Once a servo motor's coils are in, every stator slot must be closed towards the rotor, so that no wire slips out through the 2 mm opening between the tooth tips or comes near the iron there. The slot, 25 mm long, already has a 0.25 mm lining on floor and walls that ends under the tips at radius 21; inside it the slot is 3.24 mm wide there and 4.30 mm at radius 24, and the wires lie loosely behind. The closure is pushed in lengthwise, has to insulate a 460 V winding at up to 140 °C, and is needed 27,000 times a year.

A flat strip would close the opening, but its edges would only butt against the lining and leave a gap on each side through which a wire could reach the tooth tip. So the closure is a U. Its back lies under the tips and spans the 2 mm opening, and its legs lap 3 mm inside the lining, from radius 21 to 24. The wires press the legs outward and keep them in place.

The material is a 0.25 polyester laminate of class F, 155 °C, which is stiff enough to be pushed in lengthwise when folded. It is cut on a steel-rule die and folded hot, with 0.5 outer radii that fit the corners under the tips.

At 30 long it stands 2.5 out of the stack at each end, so the wires are still covered where they leave the slot. The thin legs leave the space between them to the copper.

CAD program (FreeCAD, mm):

```python
"""Slot wedge. A U that closes the slot: its back lies under the tooth tips, its legs between liner and wires."""

import FreeCAD as App
import Part
from FreeCAD import Vector
from math import cos, radians, tan

LAMINATION_T, LAMINATIONS = 0.5, 50
STACK_L = LAMINATION_T * LAMINATIONS
SLOTS = 18
SLOT_ANGLE = 360 / SLOTS
TOOTH_W = 3.6
SLOT_TOP = 21
SLOT_FLOOR = 31.5
FILM_T = 0.25
LINER_CUFF, WEDGE_LAP, WEDGE_R = 2.5, 3, 0.5  # the U of each wedge laps inside its liner, and both stand out of the stack
LINER_L = STACK_L + 2 * LINER_CUFF


def slot_corners(inset, top, end=None):
    """A slot along +x between parallel-sided teeth, from x = top to its floor or to x = end, drawn in by inset."""
    def half(x):
        return x * tan(radians(SLOT_ANGLE / 2)) - (TOOTH_W / 2 + inset) / cos(radians(SLOT_ANGLE / 2))
    floor = end or SLOT_FLOOR - inset
    return [Vector(top, -half(top), 0), Vector(floor, -half(floor), 0),
            Vector(floor, half(floor), 0), Vector(top, half(top), 0)]


def wedge_solid(inset, end):
    """The top of a lined slot as far as x = end, drawn in by inset."""
    top = SLOT_TOP + inset
    corners = slot_corners(FILM_T + inset, top, end)
    solid = Part.Face(Part.makePolygon(corners + corners[:1])).extrude(Vector(0, 0, LINER_L))
    edges = [e for e in solid.Edges
             if abs(e.CenterOfMass.x - top) < 1e-4 and abs(e.CenterOfMass.z - LINER_L / 2) < 1e-4]
    return solid.makeFillet(WEDGE_R - inset, edges)


part = wedge_solid(0, SLOT_TOP + WEDGE_LAP).cut(wedge_solid(FILM_T, SLOT_FLOOR))

result = part
Part.show(result)
```
